Inside a microphone's aluminium grip, two of these face each other across the axis and hold the battery under the drum; that makes 400,000 a year. Measured down from the end face of the drum's spigot, the cell, 18.6 mm across, reaches from 25 to 93 mm with three foam strips 3 mm thick along it, and is pushed upward by a pad, while the grip's tube, with a 26 mm bore, is screwed on over everything afterwards and must not drag the cell round or touch it. The spigot closes round the part in two halves: it has a 2 mm floor with an opening of 14.4 mm across flattened to 11.4 mm, and above that a 21 mm bore, and the cell's lead, with a plug of 7.8 x 4.5 mm, must pass up through it with some slack stored below.

Twisting is the main risk: the tube turns several times while the cell's lead already runs to the drum. So the shell hangs in the spigot by a neck of 14 x 11 mm, whose flats cannot turn in the opening. A flange 18.8 mm across rests above the floor with 0.1 mm of play.

The body is 25.7 mm across, 0.15 mm clear of the tube, with a 1.5 mm wall. That leaves 2.05 mm beside the cell for the 3 mm strips. They are squeezed by about a third and press the shells outward against the tube, so nothing rattles.

A stop with a 14 mm hole meets the cell's upper end. Above it lies a bay about 21 mm high for the slack of the lead. The shell ends at 80 mm and leaves the cell's foot free.

It is injection moulded in ABS, which also insulates the cell. Each shell has one peg, 2 mm thick, and one hole, so a single impression makes both.

The part in FreeCAD (millimetres):

```python
"""Cell carrier. One of two like shells; its flange hangs inside the chassis's spigot."""

import FreeCAD as App
import Part
from FreeCAD import Vector
from math import radians, tan

WALL = 2
SEAM = 0.1  # gap at joints that show
DRAFT = 0.6
SLOPE = tan(radians(DRAFT))
HANDLE_L = 107
FOOT_H = 1
SPIGOT_L = 8
FOOT_FLOOR = 2.8
DECK_Z = 28.25  # the chassis's ends
BOTTOM_Z = -DECK_Z - WALL
DRUM_Z = FOOT_H + HANDLE_L - BOTTOM_Z
PEG_D = 2
SPIGOT_Z = BOTTOM_Z - SPIGOT_L
SQUEEZE = 0.3
CELL_L = 68
PAD_T = 6
CELL_Z = FOOT_FLOOR + PAD_T * (1 - SQUEEZE)
CELL_TOP = CELL_Z + CELL_L - DRUM_Z - SPIGOT_Z
CARRIER_R, CARRIER_WALL, CARRIER_L, STOP_BORE = 12.85, 1.5, 80, 14
DOWEL_X, DOWEL_Z, DOWEL_L, DOWEL_BOSS = 10.5, -8, 3, 3.6  # each shell has one peg and one hole
CARRIER_NECK, CARRIER_FLAT, CARRIER_FLANGE = 7, 5.5, 9.4  # the flats keep the leads from twisting


def storey(r, z0, z1, depth=None):
    """Half a drum on the +y side, its ends drafted from the parting, cut flat at depth."""
    depth = depth or r + 1
    drum = Part.makeCylinder(r, z1 - z0, Vector(0, 0, z0))
    x = -(r + 1)
    profile = Part.makePolygon([
        Vector(x, 0, z0),
        Vector(x, depth, z0 + depth * SLOPE),
        Vector(x, depth, z1 - depth * SLOPE),
        Vector(x, 0, z1),
        Vector(x, 0, z0),
    ])
    return Part.Face(profile).extrude(Vector(2 * (r + 1), 0, 0)).common(drum)


def rounded(room, radius, mouth=0):
    """A hollow with all its corners rounded, but for those of its mouth, which lies at that y."""
    edges = [edge for edge in room.Edges if abs(edge.CenterOfMass.y - mouth) > 0.01]
    return room.makeFillet(radius, edges)


def boss_outline(radius, z):
    """A rounded square around the corner centres of a dowel boss, flat at z."""
    c = DOWEL_BOSS / 2 - 1
    arcs = [
        Part.makeCircle(radius, Vector(x, y, z), Vector(0, 0, 1), 90 * i, 90 * i + 90)
        for i, (x, y) in enumerate([(c, c), (-c, c), (-c, -c), (c, -c)])
    ]
    edges = []
    for arc, following in zip(arcs, arcs[1:] + arcs[:1]):
        edges += [arc, Part.makeLine(arc.Vertexes[-1].Point, following.Vertexes[0].Point)]
    return Part.Wire(edges)


def carrier_room():
    """The inside of a carrier shell: the cell's bay, open at the foot, and above its stop the bay for the slack of its lead."""
    bore = CARRIER_R - CARRIER_WALL
    cell_bay = rounded(storey(bore, -CARRIER_L - 20, CELL_TOP + bore * SLOPE), CARRIER_WALL / 2)
    lead_bay = rounded(storey(bore, CELL_TOP + WALL, -CARRIER_WALL), CARRIER_WALL / 2)
    boss = Part.makeLoft(
        [boss_outline(1, 0), boss_outline(1 + CARRIER_R * SLOPE, CARRIER_R)], True, True
    )
    boss.rotate(Vector(0, 0, 0), Vector(1, 0, 0), -90)
    bosses = [boss.translated(Vector(x, 0, DOWEL_Z)) for x in (-DOWEL_X, DOWEL_X)]
    room = (
        cell_bay.fuse(lead_bay)
        .fuse(storey(STOP_BORE / 2, CELL_TOP - 1, CELL_TOP + WALL + 1))
        .fuse(storey(CARRIER_NECK - CARRIER_WALL, -WALL, 30, CARRIER_FLAT - CARRIER_WALL))
    )
    for boss in bosses:
        room = room.cut(boss)
    return room


peg = Part.makeCone(
    PEG_D / 2, PEG_D / 2 - SEAM, DOWEL_L, Vector(DOWEL_X, 0, DOWEL_Z), Vector(0, -1, 0)
)
peg_hole = Part.makeCylinder(
    PEG_D / 2 + SEAM, DOWEL_L + 0.5, Vector(-DOWEL_X, 0, DOWEL_Z), Vector(0, 1, 0)
)

shell = (
    storey(CARRIER_R, -CARRIER_L, 0)
    .fuse(storey(CARRIER_NECK, -1, WALL + 1, CARRIER_FLAT))
    .fuse(storey(CARRIER_FLANGE, WALL + SEAM, WALL + SEAM + CARRIER_WALL))
    .cut(carrier_room())
    .fuse(peg)
    .cut(peg_hole)
    .removeSplitter()
)

result = shell
Part.show(result)
```
